- Upper stop for a pipette's plunger. Shifting it calibrates the delivered volume, in steps of about 0.1 µL; the piston's area is 8.14 mm².
- Datum: the stop face at its nominal height.
- It sits in a stainless screw with an M6 × 0.5 internal thread, from 2 mm below the datum to the screw's top at 6.5 mm above. It must move 1 mm either way.
- The plunger's stainless rod, Ø2.95, passes through and slides up to 15.5 mm. Below the datum the rod becomes a hexagon, 4 mm across flats, which returns against the stop face after every stroke. The spring holds it there with up to 7.3 N.
- The calibration key comes from above, round the rod.
- Runs dry at 4 to 40 °C, hundreds of strokes a day.
- Make 50,000 a year.

The plug must be a square stop, a guide for the rod and a fine adjuster. One turn of the 0.5 mm thread shifts the volume by 0.5 × 8.14 = 4.1 µL, so 0.1 µL is about 9° of the key.

Brass C360 runs dry against the stainless rod and thread without seizing, and it cuts cleanly at this fine pitch. Stop face, bore and thread are turned in one chucking, which keeps the face square to the rod.

The bore is Ø3, 0.025 mm a side round the rod, and 6 mm long. A sharp edge at the stop face would clear a radius of only 0.025 mm between rod and hexagon. It would ride on the larger one that turning leaves, and keep the faces apart. So the bore has a 0.2 mm chamfer there, and the plunger's designer is asked to keep that radius within 0.2 mm. The hexagon then bears on what lies outside Ø3.4: 13.9 − 9.1 = 4.8 mm², so 7.3 N gives 1.5 MPa. With the plug 1 mm up, about 5 mm of its thread still engages. Nothing in the plug's shape holds its setting against the knocks of the strokes, so a locking lacquer goes on the thread, clear of the bore and the stop face. The key can still turn it.

A slot 1 mm wide and 1 mm deep crosses the top. It is open on both sides of the rod, so a tubular key can turn the plug with the plunger in place. Both outer ends have 0.3 mm chamfers.

The model, in build123d:

```python
"""Stop plug."""

from build123d import *

ON_BASE = (Align.CENTER, Align.CENTER, Align.MIN)
PLUG_D = 6
PLUG_L = 6
PLUG_BORE = 3
PLUG_SLOT = 1
END_CHAMFER = 0.3
BORE_CHAMFER = 0.2  # at the stop face, clears the radius between the plunger's rod and hexagon

with BuildPart() as plug:
    Cylinder(PLUG_D / 2, PLUG_L, align=ON_BASE)
    chamfer(plug.edges().filter_by(GeomType.CIRCLE), END_CHAMFER)
    Hole(PLUG_BORE / 2)
    chamfer(plug.edges().group_by(Axis.Z)[0].sort_by(SortBy.RADIUS)[0], BORE_CHAMFER)
    with Locations((0, 0, PLUG_L)):  # for the calibration key
        Box(PLUG_SLOT, PLUG_D, 2 * PLUG_SLOT, mode=Mode.SUBTRACT)

result = plug.part
```
